Technicians open this lid to reach a belt motor in the elbow of a robot arm.

Datum: middle of the lower edge of the machined seat on the housing's back; y sideways, z up; mm.

- The housing behind is 104 wide and rises to z 88. Its two upper corners are bevelled at 45°, 17 along each leg. The lid should follow this outline.
- Below the seat's lower edge the housing steps out, about 3 proud of the seat.
- M4 threads at y ±45.5, z 12 and z 63.
- A soft gasket, 1 thick when closed, lies between.
- The motor's end stops 2 short of the seat's plane, inside the housing.
- Screw heads must not catch sleeves or hoses.
- Oil mist, coolant splashes and occasional knocks; no working load.
- The lid comes off and on many times over the arm's life.
- Quantity: 200 a year.

Nothing presses on this lid and the motor stays behind the seat, so it can be shallow: 11 mm deep, in 3 mm moulded ABS. The edge rises 4 mm and then slopes in at 45°, which stiffens the flat face and leaves no square corner for a hose to catch.

The outline follows the housing, with 9 mm corner radii. Its lower edge stands 0.5 mm above the step below the seat, because with no gap a lid moulded slightly large would bind there. Only the outside gives way: the lower screw recesses leave little room inside, so the wall along that edge is 2.5 mm thick. The four screws sit in recesses open to the sides, over a 3 mm foot, so the mould opens straight. Inside, the bevels are rounded 5 mm and the roots of the screw recesses 1 mm, because sharp corners in ABS crack when screws are tightened again and again.

Each screw hole is 5.92 mm and holds a pressed-in steel sleeve of 6 x 4 mm. The head bears on steel, and the 1 mm by which the sleeve outreaches the foot is the closed height of the gasket.

The model, in build123d:

```python
"""Rear lid. x runs sideways and y up, with y = 67 at the lower edge of the housing's seat; z points out of the housing, from 0 on the closed gasket, 1 mm off the seat."""

import math
from functools import cache
from typing import NamedTuple
from build123d import *

DRAFT = math.tan(math.radians(1.2))
COVER_WALL = 3
COVER_BEND = 5
BOSS_ROOT = 1
LIMITER = 6  # the steel sleeves that carry the screws' load through the moulded covers
PITCH = {3: 0.5, 4: 0.7, 5: 0.8, 6: 1, 8: 1.25}
DRILL_POINT, JIG_POINT = 140, 118
NOTCH_R = 5.5
BOX_TOP = 155
BOX_HALF = 52
BOX_BEVEL = 17
REAR_LID_Z, REAR_LID_T, REAR_LID_BEVEL, REAR_LID_FOOT = 67, 11, 7, 3
REAR_LID_GAP = 0.5  # from the housing's step up to the lid's lower edge
REAR_SCREWS = [(y, z) for y in (-45.5, 45.5) for z in (79, 130)]


def polar(r, angle):
    return r * math.cos(math.radians(angle)), r * math.sin(math.radians(angle))


def level(z):
    return Plane.XY.offset(z)


def tangents(circles, inset=0):
    """The straight runs of a band laid anticlockwise round circles (x, y, r); a negative r is a hollow."""
    runs = []
    for (ax, ay, ar), (bx, by, br) in zip(circles, [*circles[1:], circles[0]]):
        normal = math.degrees(math.atan2(by - ay, bx - ax) - math.acos((ar - br) / math.hypot(bx - ax, by - ay)))
        runs.append((Vector(ax, ay) + Vector(polar(ar - inset, normal)), Vector(bx, by) + Vector(polar(br - inset, normal))))
    return runs


def outline(circles, inset=0):
    """The face within that band."""
    if len(circles) == 1:
        x, y, r = circles[0]
        return Face(Wire.make_circle(r - inset, Plane((x, y, 0))))
    runs, edges = tangents(circles, inset), []
    for (a, b), (c, _) in zip(runs, [*runs[1:], runs[0]]):
        edges += [Edge.make_line(a, b), Edge.make_tangent_arc(b, b - a, c)]
    return Face(Wire(edges))


def polygon(points):
    """The face within (x, y) points; a third number rounds that corner."""
    face = Face(Wire.make_polygon([(*p[:2], 0) for p in points]))
    for x, y, radius in (p for p in points if len(p) > 2):
        face = face.fillet_2d(radius, [face.vertices().sort_by_distance((x, y, 0))[0]])
    return face


def creases(part, where=lambda middle: True):
    """The sharp edges of a body whose middles lie there."""
    faces = {}
    for face in part.faces():
        for edge in face.edges():
            faces.setdefault(edge, []).append(face)
    return [edge for edge, (a, *b) in faces.items() if b and where(edge @ 0.5) and a.normal_at(edge @ 0.5).get_angle(b[0].normal_at(edge @ 0.5)) > 10]


def pad(circles, plane, *levels, mode=Mode.ADD):
    """The outline carried through levels on that family of planes; a level is a position, or (position, inset)."""
    levels = [v if isinstance(v, tuple) else (v, 0) for v in levels]
    if len(levels) == 2 and levels[0][1] == levels[1][1]:
        prism(outline(circles, levels[0][1]), plane, levels[0][0], levels[1][0], mode)
    else:
        loft([plane(at) * outline(circles, inset) for at, inset in levels], ruled=True, mode=mode)


def prism(face, plane, start, end, mode=Mode.ADD):
    way = plane(end).origin - plane(start).origin
    extrude(plane(start) * face, way.length, dir=way.normalized(), mode=mode)


class Holes(NamedTuple):
    """Like holes at points of a plane, drilled against its normal."""
    plane: Plane
    points: list
    d: float
    depth: float
    kind: str = "drill"  # or "tap", "ream"
    through: bool = True
    counterbore: tuple = ()  # diameter, depth
    jig: bool = False  # reamed in a jig, right down to the drill's point

    @property
    def core(self):
        return {"drill": self.d, "tap": self.d - PITCH.get(self.d, 0), "ream": round(self.d) - 0.2}[self.kind]

    @property
    def run_out(self):
        """How far the tools go past a through hole."""
        return 2 * PITCH[self.d] + 0.1 if self.kind == "tap" else 0.5

    @property
    def drilled(self):
        """How deep the drill's full diameter goes."""
        return self.depth + (0 if self.through or self.jig else {"drill": 0, "tap": 2 * PITCH.get(self.d, 0), "ream": 1}[self.kind])

    def places(self, lift=0):
        return [self.plane.location * Pos(x, y, lift) for x, y in self.points]


def drill(*sets):
    """Cuts the holes; threads stand at their major diameter."""
    for holes in sets:
        r, core = holes.d / 2, holes.core / 2
        wide, sunk = holes.counterbore or (0, 0)
        points = [(0, 0.6), (wide / 2, 0.6), (wide / 2, -sunk), (r, -sunk)] if sunk else [(0, 0.6), (r, 0.6)]
        points.append((r, -holes.depth))
        if not holes.through and core < r:
            points += [(core, -depth) for depth in sorted({holes.depth, holes.drilled})]
        points.append((0, -holes.drilled - (0 if holes.through else core / math.tan(math.radians((JIG_POINT if holes.jig else DRILL_POINT) / 2)))))
        tool = Solid.revolve(Plane.XZ * polygon(points), 360, Axis.Z)
        add([tool.moved(at) for at in holes.places()], mode=Mode.SUBTRACT)


REAR_LID = [(BOX_HALF - 9, REAR_LID_Z + 9, 9), (BOX_HALF - 9, BOX_TOP - BOX_BEVEL - 4, 9), (BOX_HALF - BOX_BEVEL - 4, BOX_TOP - 9, 9)]
REAR_LID += [(-y, z, r) for y, z, r in REAR_LID[::-1]]
REAR_LID_EDGE = [(y, max(z, REAR_LID_Z + REAR_LID_GAP + r), r) for y, z, r in REAR_LID]  # the lid's outside, clear of the step


def limiter_holes(screws, foot):
    return Holes(level(foot), screws, LIMITER - 0.08, foot)


def notch(point, r, start, end, outward):
    """A screw's recess, open toward the cover's edge."""
    (x, y), reach = point, 12 / math.hypot(*outward)
    pad([(x, y, r), (x + outward[0] * reach, y + outward[1] * reach, r + 3)], level, (start, 0), (end, DRAFT * (start - end)), mode=Mode.SUBTRACT)


def hollowed(form, wall):
    with BuildPart() as cover:
        add(form(0))
        add(form(wall), mode=Mode.SUBTRACT)
    return cover.part


@cache
def rear_shell(wall):
    with BuildPart() as shell:
        pad(REAR_LID if wall else REAR_LID_EDGE, level, (-bool(wall), wall), (REAR_LID_T - REAR_LID_BEVEL - wall / 2, wall + 0.1), (REAR_LID_T - wall, REAR_LID_BEVEL + wall / 2))
        if wall:
            fillet(creases(shell.part, lambda at: at.Z > 0), COVER_BEND)
        for y, z in REAR_SCREWS:
            notch((y, z), NOTCH_R - 0.5 + 0.8 * wall, -2 if wall else REAR_LID_FOOT, REAR_LID_T + 1, (y, 0))
        if wall:
            fillet(creases(shell.part, lambda at: at.Z > -0.5), BOSS_ROOT)
        else:
            drill(limiter_holes(REAR_SCREWS, REAR_LID_FOOT))
    return shell.part


@cache
def make_rear_lid():
    return hollowed(rear_shell, COVER_WALL)


result = make_rear_lid()
```
